A slide module in a paint booth needs a fixed cover over its middle; the carriage passes beneath and reaches round both sides. Heights are from the module's underside, widths from its middle.

- End plates have their inner faces 697 mm apart. Just inside each is a 10 mm end block with a flat seat at 68.5 mm on either side, from 16.5 to 25 mm, left bare to earth the cover. Each seat has an M3 thread at 20 mm, midway along the block.
- Between the blocks the cover has no support.
- Near one end a motor stands beneath it, 67.5 mm high out to 25 mm; the motor's mount is 66.5 mm high out to 30 mm.
- The carriage's top lies at 61 mm out to 44 mm, and at 56.3 mm from there to its pads. Its screw heads rise to 65 mm, out to 34.5 mm. The carriage's upright pads start at 50.5 mm and carry a crosspiece that passes at 75 mm.
- Sealing bands lie with their top at 57.4 mm and their inner edges at 48 mm. The cover must overlap them.

Fitters take it off to grease the guides, with the crosspiece in place. Make it shed paint and wipe clean. 200 a year.

The cover spans 677 mm with only 2 mm free above it and screw heads below, so its stiffness must come from its section. An extrusion in 6063-T6 gives that: a dome of 120 mm radius, 2.2 mm thick in the middle, with both edges turned down to 57.5 mm. The edges work as ribs and overlap each band by 1 mm. At 98 mm wide, it clears the carriage's pads by 1.5 mm at each side.

Inside, the dome clears the outermost screw heads by just under 1 mm, the motor by 0.9 mm and the corners of its mount by 0.7 mm. Two flat lands at 68.5 mm rest on the end blocks.

The top is 73 mm high, which leaves 2 mm under the crosspiece. With an end plate off, the lid slides out lengthways.

It is sawn to 696.2 mm, 0.4 mm short at each end, to allow for the saw's tolerance. Four M3 screws hold it. Their holes are spot-faced on the curve, so the heads seat flat on 2 mm of metal. Anodising follows, with the lands masked where they lie on the end blocks: bare metal there earths the lid, which could otherwise charge up and spark in the paint mist.

The part in CadQuery (millimetres):

```python
"""Y lid."""

import math
import cadquery as cq

SIDES = (-1, 1)
CLEAR = {3: 3.4, 4: 4.5, 5: 5.5, 6: 6.6}  # ISO 273 medium clearance holes
SAW_GAP = 0.4  # at each end of a sawn profile that lies between two fixed faces
LENGTH, HEIGHT, LID = 705, 73, 49  # LID: from the middle to the lid's edge
LID_T, LID_SEAT, LID_EDGE, LID_DOME, LID_SCREW_X = 2, 68.5, 57.5, 120, 20
CAP_T = 4
END_T = 10


def outline(plane, points):
    """A closed wire through corners (x, y); the third number rounds each corner."""
    runs = []
    for before, corner, after in zip(points[-1:] + points[:-1], points, points[1:] + points[:1]):
        at = cq.Vector(*corner[:2])
        a = (cq.Vector(*before[:2]) - at).normalized()
        b = (cq.Vector(*after[:2]) - at).normalized()
        half = math.acos(a.dot(b)) / 2
        reach, inset = corner[2] / math.tan(half), corner[2] / math.sin(half) - corner[2]
        runs.append([at + a * reach, at + (a + b).normalized() * inset, at + b * reach])
    end = runs[0][0]
    wire = plane.moveTo(end.x, end.y)
    for start, middle, stop in runs:
        if (start - end).Length > 1e-6:
            wire = wire.lineTo(start.x, start.y)
        wire = wire.threePointArc((middle.x, middle.y), (stop.x, stop.y))
        end = stop
    return wire.close()


def both_sides(half):
    """The right half of an outline and its mirror image."""
    return half + [(-p[0], *p[1:]) for p in reversed(half) if p[0]]


def end_ys():
    """The middles of the two end blocks."""
    return CAP_T + END_T / 2, LENGTH - CAP_T - END_T / 2


def dome():
    """The lid's outer face, from its edge to the middle."""
    turn = math.asin((LID - 3) / LID_DOME)
    apex = HEIGHT + LID_DOME * (1 / math.cos(turn) - 1)
    return [(LID, apex - LID * math.tan(turn), 2), (0, apex, LID_DOME)]


def lid_section():
    edge = LID - LID_T
    inside = [(0, HEIGHT - LID_T, 100), (14, 70.2, 1), (15.5, LID_SEAT, 1), (25, LID_SEAT, 10), (36, 65.6, 40), (edge, 61.2, 1)]
    return both_sides([*inside, (edge, LID_EDGE, 0.5), (LID, LID_EDGE, 0.5), *dome()])


y0, y1 = CAP_T + SAW_GAP, LENGTH - CAP_T - SAW_GAP
spot_face = HEIGHT - LID_SEAT - LID_T

result = (
    outline(cq.Workplane("XZ", origin=(0, y0, 0)), lid_section())
    .extrude(y0 - y1)
    .copyWorkplane(cq.Workplane("XY", origin=(0, 0, HEIGHT)))
    .pushPoints([(s * LID_SCREW_X, y) for s in SIDES for y in end_ys()])
    .cboreHole(CLEAR[3], 6.5, spot_face)
)
```
